Inside a robot's wrist, this shaft brings the tool-roll drive to a bevel gear. Count z from the point where the bevel pair's axes cross, away from the tool. A bearing (20 × 37 × 9 mm) sits from z = −1 to 8, a spacer of 20 mm bore from 8 to 31, the gear's hub (20 mm bore, 6 mm keyway) from 31 to 52, and a second, equal bearing from 115 to 124. From there the shaft runs inside a hollow one, 27 mm wide at its narrowest. At z = 314 a coupling sleeve begins, with a 20 mm involute spline (module 1, 18 teeth); the next shaft's end stands at 350 in it. Peak torque is 26 N m, reversing, at 3,000 rpm. Greased and sealed; 800 a year.

Everything at the gear end is clamped by one screw. The shaft has a 25 mm collar from z = 52 to 115; gear, spacer and front bearing stack up against it on a 20 mm seat. An M8 thread in the front end takes the screw, and the end stops half a millimetre short, so that the washer grips the bearing's ring. The collar's other side locates the second bearing. An 18 mm key carries the torque into the gear.

The second bearing's seat is a press fit by 0.01 mm on 20 mm, and ends at z = 125. Behind that the shaft is 19.9 mm thick up to the sleeve, well clear of the hollow shaft, and the spline's tips are turned to the same size. If the press fit ran on to the sleeve, the second bearing would have to be forced along 190 mm of tight shaft before it reaches its seat, which can score the shaft and wear the fit. At 19.9 mm the bearing slides freely over spline and shaft up to its seat and is pressed on only there.

A 14 mm neck lets the hob run out before 20 mm of spline, which ends at z = 348, short of the next shaft. The neck, 15.2 mm thick, is the weakest place: 26 N m makes 38 MPa. Turned 42CrMo4 is ample.

CAD program (CadQuery, mm):

```python
"""A6 wrist shaft."""

import math
import cadquery as cq

SMALL_TIGHT = 0.01
SLIDE_PLAY = 0.1  # the second bearing slides over the spline and the shaft to its seat
EDGE = 0.5
FOREARM, EXTENSION = 1100, 200
WRIST_X = FOREARM + EXTENSION
A6_SPLINE = 20
SPLINE_LENGTH, RUN_OUT = 26, 14
A6_SHAFT_X, A6_SHAFT_LENGTH = -138, 928
A6_SLEEVE_LENGTH = 76
A5_CROSS_X, A6_CROSS_X = -244, -160  # the bevel pairs
BEVEL_FRONT = 31
BEVEL_BACK = 52
HUB_BORE, KEY, KEY_LENGTH, KEY_SINK = 20, 6, 18, 3.5  # DIN 6885
END_BOLT, END_BOLT_PITCH, END_BOLT_LENGTH, END_BOLT_GRIP = 8, 1.25, 16, 2.5
NOSE_BEARING_X = -168


def turned(points):
    """Revolves corners (radius, z) about the Z axis."""
    return cq.Workplane("XZ").polyline(points).close().revolve(360, (0, 0, 0), (0, 1, 0))


def tooth_gap(module, teeth, backlash):
    """One flank of an involute tooth gap that lies on +x, as (radius, angle): its foot, its pitch point and its tip."""
    pitch, pressure = module * teeth / 2, math.radians(20)
    flank = []
    for r in (pitch - 1.05 * module, pitch, pitch + module):
        roll = math.acos(min(pitch * math.cos(pressure) / r, 1))
        half = (math.pi * module / 2 + backlash) / (2 * pitch) + math.tan(roll) - roll - math.tan(pressure) + pressure
        flank.append((r, half))
    return flank


def hob(module, teeth, start, end):
    """The cutter for involute teeth, with a gap on +x."""
    flank = tooth_gap(module, teeth, 0.04 * module)
    root = (module * (teeth / 2 - 1.25), 0)
    gap = [(r, -angle) for r, angle in flank[::-1]] + [root] + flank
    scale = 1 - 0.02 / (module * teeth)
    cutter = cq.Workplane("XY", origin=(0, 0, start)).circle(module * (teeth / 2 + 2))
    for k in range(teeth):
        turn = 2 * math.pi * k / teeth
        p = [(scale * r * math.cos(angle + turn), scale * r * math.sin(angle + turn)) for r, angle in gap]
        cutter = cutter.lineTo(*p[0]) if k else cutter.moveTo(*p[0])
        cutter = cutter.threePointArc(p[1], p[2]).threePointArc(p[3], p[4]).threePointArc(p[5], p[6])
    return cutter.close().extrude(end - start)


SPLINE_END = SPLINE_LENGTH + RUN_OUT
GEAR_END = BEVEL_FRONT + 0.5
GEAR_KEY = (GEAR_END + BEVEL_BACK) / 2
STUB_BEARING = A6_CROSS_X - A5_CROSS_X + BEVEL_FRONT
STUB_SEAT_END = STUB_BEARING + 10  # the bearing is 9 wide
STUB_SHOULDER = WRIST_X + A6_CROSS_X - (A6_SHAFT_X + A6_SHAFT_LENGTH - SPLINE_END + A6_SLEEVE_LENGTH)
STUB_END = STUB_SHOULDER + A6_SLEEVE_LENGTH - SPLINE_END - 2
SPACER_LENGTH = NOSE_BEARING_X - A6_CROSS_X + BEVEL_FRONT
STUB_START = GEAR_END - SPACER_LENGTH - 9

hub_r = (HUB_BORE - 0.02) / 2
collar_r = 25 / 2
seat_r = (A6_SPLINE + SMALL_TIGHT) / 2
slide_r = (A6_SPLINE - SLIDE_PLAY) / 2
neck_r = (A6_SPLINE - 4.8) / 2
neck_end = STUB_SHOULDER + RUN_OUT

# the turned shaft, with the square outer corners broken
shaft = turned([
    (0, STUB_START),
    (hub_r - EDGE, STUB_START),
    (hub_r, STUB_START + EDGE),
    (hub_r, BEVEL_BACK),
    (collar_r - EDGE, BEVEL_BACK),
    (collar_r, BEVEL_BACK + EDGE),
    (collar_r, STUB_BEARING - EDGE),
    (collar_r - EDGE, STUB_BEARING),
    (seat_r, STUB_BEARING),
    (seat_r, STUB_SEAT_END),
    (slide_r, STUB_SEAT_END),
    (slide_r, STUB_SHOULDER - EDGE),
    (slide_r - EDGE, STUB_SHOULDER),
    (neck_r, STUB_SHOULDER),
    (neck_r, neck_end),
    (slide_r - EDGE, neck_end),
    (slide_r, neck_end + EDGE),
    (slide_r, STUB_END - EDGE),
    (slide_r - EDGE, STUB_END),
    (0, STUB_END),
])

# key seat
key_seat = (
    cq.Workplane("YZ", origin=(HUB_BORE / 2 - KEY_SINK, 0, GEAR_KEY))
    .slot2D(KEY_LENGTH, KEY, 90)
    .extrude(KEY_SINK + 0.5)
)
shaft = shaft.cut(key_seat)

# tapped hole in the shaft end
thread = math.ceil(END_BOLT_LENGTH - END_BOLT_GRIP + 1.5 * END_BOLT_PITCH)
depth = thread + math.ceil(2 * END_BOLT_PITCH)
core = (END_BOLT - END_BOLT_PITCH) / 2
end_hole = turned([
    (0, STUB_START),
    (END_BOLT / 2, STUB_START),
    (END_BOLT / 2, STUB_START + thread),
    (core, STUB_START + thread),
    (core, STUB_START + depth),
    (0, STUB_START + depth + 0.6 * core),
])
shaft = shaft.cut(end_hole)

# spline
shaft = shaft.cut(hob(1, A6_SPLINE - 2, neck_end, STUB_END))

result = shaft
```
